Two valves on the front of our analyser need a cover against splashes and knocks. Technicians take it off without tools to change a syringe. Quantity: 200 a year.

The datum lies on the front panel, midway between the valve axes. The valves are at x ±40. With their fittings and bent lines they fill x ±72 and z ±16, and their screw heads stand 29 mm out. Syringes hang straight down from them. Two pairs of 2 mm lines run along the panel at z 36, spread by about 1 mm up and down and 2.5 to 7.5 mm out from the panel, and leave to left and right. Four screw heads, 5.5 across and 3 high, stand on the panel at x ±73.3, z −14 and 43. A post at x 0, z 13 ends 33 mm out in an M4 stud. The cabinet's top edge is at z 55. Push: 20 N. Acid splashes are normal.

The syringes need the underside open, so this is a tray with a front, two sides and a top. I bend it from 1 mm DC01 and powder coat it; the top closes over the sides to shed drips.

It measures 155 × 67 mm and is 34 deep, so its front rests on the post's end and clears the valve screws by 4 mm. One 4.5 mm hole takes the stud, and a hand nut holds the cover.

One stud would let it turn. The four screw heads stop that: the sides pass them with 0.45 mm of play and the top with 0.25, so the cover hangs in place before the nut goes on.

Each side has a notch at the panel, 9 mm deep and 6 high, centred on the lines. It is open to the rear, so the cover draws straight off while the lines stay connected.

CAD program (CadQuery, mm):

```python
"""Valve cover. Its origin is the middle of its open back, at the lower edge, 20 mm below the brief's datum.
COVER_Z, LINE_Z and KNOB_Z are heights above the bench, where that datum is at 235."""

import cadquery as cq

CLEAR = {3: 3.4, 4: 4.5}
THIN = 1  # the inside radius of a flange is one thickness
COVER_W, COVER_D, COVER_Z = 155, 34, (215, 282)
LINE_Z, LINE_NOTCH = 271, (9, 6)
KNOB_Z = 248


def block(x0, x1, y0, y1, z0, z1):
    return cq.Workplane("XY", origin=(x0, y0, z0)).box(x1 - x0, y1 - y0, z1 - z0, centered=False)


half, height, inner = COVER_W / 2, COVER_Z[1] - COVER_Z[0], THIN - COVER_D
x, z = half - 2 * THIN, height - 2 * THIN
bend = inner + THIN  # where the flanges become straight

# front and side flanges
sides = (
    cq.Workplane("XY")
    .moveTo(-half, 0)
    .lineTo(-half, bend)
    .tangentArcPoint((-x, -COVER_D), relative=False)
    .lineTo(x, -COVER_D)
    .tangentArcPoint((half, bend), relative=False)
    .lineTo(half, 0)
    .lineTo(half - THIN, 0)
    .lineTo(half - THIN, bend)
    .tangentArcPoint((x, inner), relative=False)
    .lineTo(-x, inner)
    .tangentArcPoint((THIN - half, bend), relative=False)
    .lineTo(THIN - half, 0)
    .close()
    .extrude(z)
)

# front and top flange
top = (
    cq.Workplane("YZ")
    .moveTo(0, height)
    .lineTo(bend, height)
    .tangentArcPoint((-COVER_D, z), relative=False)
    .lineTo(-COVER_D, 0)
    .lineTo(inner, 0)
    .lineTo(inner, z)
    .tangentArcPoint((bend, height - THIN), relative=False)
    .lineTo(0, height - THIN)
    .close()
    .extrude(x, both=True)
)

cover = sides.union(top)
cover = cover.union(block(-half, half, inner + 2 * THIN, 0, height - THIN, height))  # the top closes over the sides
for side in (-half, half - THIN):
    cover = cover.union(block(side, side + THIN, inner + 2 * THIN, 0, z, height - THIN - 0.2))

notch = cq.Workplane("XY", origin=(0, 0, LINE_Z - COVER_Z[0])).box(COVER_W, 2 * LINE_NOTCH[0], LINE_NOTCH[1])
knob_hole = (
    cq.Workplane("XZ", origin=(0, -COVER_D, KNOB_Z - COVER_Z[0]))
    .circle(CLEAR[4] / 2)
    .extrude(-10)
)

result = cover.cut(notch).cut(knob_hole)
```
